- Closes one end of a worm gear housing and holds the ball bearing at the closed end of its output shaft.
- Datum: the housing's face, positive inward. The housing has a 36 mm reamed bore.
- A plate bolts against that face. It has a recess 40 mm across and 3 mm deep, on the same axis, and must be centred on the bore.
- Bearing 10 × 22 × 6 mm, lying from 0 to 6 mm. The shaft ends flush with it at 0.
- From 6 mm inward the shaft carries a hub that grows to 20 mm across. Keep the cap within 12 mm of the face, clear of the worm.
- Bearing load at peak: 420 N radial, 360 N outward along the shaft.
- Grease must stay in, and damp out.
- 24 a year.

The cap has to centre three things on one axis: housing, plate and bearing. It is turned from 6061-T6 bar, with flange, spigot, groove and bearing seat cut in one chucking so that they run true to each other.

The 35.97 mm spigot reaches 9 mm into the bore. The 39.96 mm flange is 3 mm thick and fills the plate's recess, so the plate backs it against the outward 360 N and no screws are needed.

The 22 mm seat takes the full bearing width. Behind it a 19 mm relief, 1 mm deep, supports the outer ring only and keeps the shaft's end off the 2 mm floor. Beyond the bearing the bore opens to 25 mm, which leaves 2.5 mm round the hub.

A groove 2 mm wide and 33.6 mm across takes a 1.5 mm O-ring. It has 1.2 mm of depth to the bore's wall, so the ring is squeezed by 0.3 mm.

CAD program (FreeCAD, mm):

```python
"""Blind cap; z = 0 is the outer face of its flange, and the housing's face lies at z = 3, with +z inward."""

import FreeCAD as App
import Part
from FreeCAD import Vector

LEAD = 0.4  # lead-in of seats and shaft ends
SEAT = 22
SHOULDER = 19
BEARING_W = 6
CAVITY = 36
CAP_D = 40
CAP_T = 3
CAP_SPIGOT = 9

flange_r = (CAP_D - 0.04) / 2
spigot_r = (CAVITY - 0.03) / 2
groove_r = (CAVITY - 2.4) / 2
shoulder_r = SHOULDER / 2
seat_r = SEAT / 2
mouth_r = 25 / 2
seat_top = CAP_T + BEARING_W
top = CAP_T + CAP_SPIGOT

# Half section as (radius, z)
profile = [
    (0, 0),
    (flange_r - LEAD, 0),
    (flange_r, LEAD),
    (flange_r, CAP_T - LEAD),
    (flange_r - LEAD, CAP_T),
    (spigot_r, CAP_T),
    # the groove of an O-ring
    (spigot_r, CAP_T + 3),
    (groove_r, CAP_T + 3),
    (groove_r, CAP_T + 5),
    (spigot_r, CAP_T + 5),
    (spigot_r, top - LEAD),
    (spigot_r - LEAD, top),
    # bore, from the mouth down to the blind end
    (mouth_r + LEAD, top),
    (mouth_r, top - LEAD),
    (mouth_r, seat_top),
    (seat_r + LEAD, seat_top),
    (seat_r, seat_top - LEAD),
    (seat_r, CAP_T),
    (shoulder_r + LEAD, CAP_T),
    (shoulder_r, CAP_T - LEAD),
    (shoulder_r, CAP_T - 1),
    (0, CAP_T - 1),
]

points = [Vector(r, 0, z) for r, z in profile]
face = Part.Face(Part.makePolygon(points + points[:1]))
result = face.revolve(Vector(0, 0, 0), Vector(0, 0, 1), 360)
Part.show(result)
```
